- Job: keeps rain out of a camera pod where its end cap meets the tube.
- The tube is a circle of 106 mm diameter with two flat sides 86 mm apart, corners rounded by 4 mm. Its wall is 3 mm thick and its end is sawn.
- The cap has the same outline. Its spigot enters the tube with 0.2 mm of play all round.
- Two M4 rods through the pod, on opposite sides of the centre, pull both caps together.
- Protection against water jets, IP55; sun, frost, and opening for repair.
- 800 a year.

There are only 3 mm of tube wall to seal on, too little for an O-ring groove, so a flat ring has to do. It follows the tube's outline outside. Inside it is 0.1 mm larger all round than the cap's spigot, which centres it during assembly.

Thickness is the real choice. Two M4 rods can't press a thick, soft ring evenly round an outline this long, and a very thin one wouldn't fill the marks of a saw cut. I take 1 mm, squeezed to 0.8.

EPDM stands sun and frost, and comes away cleanly when the pod is opened. The ring is laser cut from sheet: 800 a year don't need a cutting die, and a strip about 3 mm wide keeps its shape better when no blade pushes it. Whether two rods hold IP55 is to be tested with a water jet.

The part in CadQuery (millimetres):

```python
"""Pod gasket."""

import cadquery as cq

POD_R = 53
POD_W = 86
POD_WALL = 3
POD_GASKET = 1


def pod_body(width, radius, height):
    """A disc with two flat sides."""
    return (
        cq.Workplane("XY")
        .circle(radius)
        .extrude(height)
        .intersect(cq.Workplane("XY").rect(width, 2 * radius + 2).extrude(height))
        .edges("|Z")
        .fillet(4)
    )


def pod_outside(height):
    return pod_body(POD_W, POD_R, height)


def pod_inside(height, play=0):
    return pod_body(POD_W - 2 * POD_WALL - 2 * play, POD_R - POD_WALL - play, height)


thickness = POD_GASKET
outer = pod_outside(thickness)
inner = pod_inside(thickness, 0.1)

result = outer.cut(inner)
```
